On the back of a small solar panel there is a flat frame. Three of its sides are wooden strips, 2 mm thick. Design the fourth, for the panel's free long edge, the one farthest from the servo.

- The panel's back is flat plastic, 90 mm long and 60 mm wide.
- Two cross strips, each 10 mm wide, run to it at the panel's two ends, flush with the panel's short edges. They stop 10.15 mm from the free edge.
- A finger may press on the free edge with 5 N.

It must not stick out past the panel, because the panel swings. Dry rooms, 20 a year.

This strip backs the edge that gets pushed and closes the frame, so it should be glued along its whole length. It is as long as the panel, 90 mm, and ends flush with it.

The cross strips stop 10.15 mm from the edge. A width of 10 mm fills that space and leaves 0.15 mm at each butt joint for glue. The glued face is 90 x 10 = 900 mm², so 5 N is no load for the bond.

Maple sheet of 2 mm matches the rest of the frame, which then lies level. The outline is a plain rectangle, laser-cut, with no holes or notches, as nothing else fixes to it.

The model, in FreeCAD:

```python
"""Side stick."""

import FreeCAD as App
import Part
from FreeCAD import Vector

PANEL_L = 90
STICK_W = 10
STICK_T = 2
length = PANEL_L

plain = Part.makeBox(STICK_W, length, STICK_T, Vector(-STICK_W / 2, -length / 2, 0))

result = plain
Part.show(result)
```
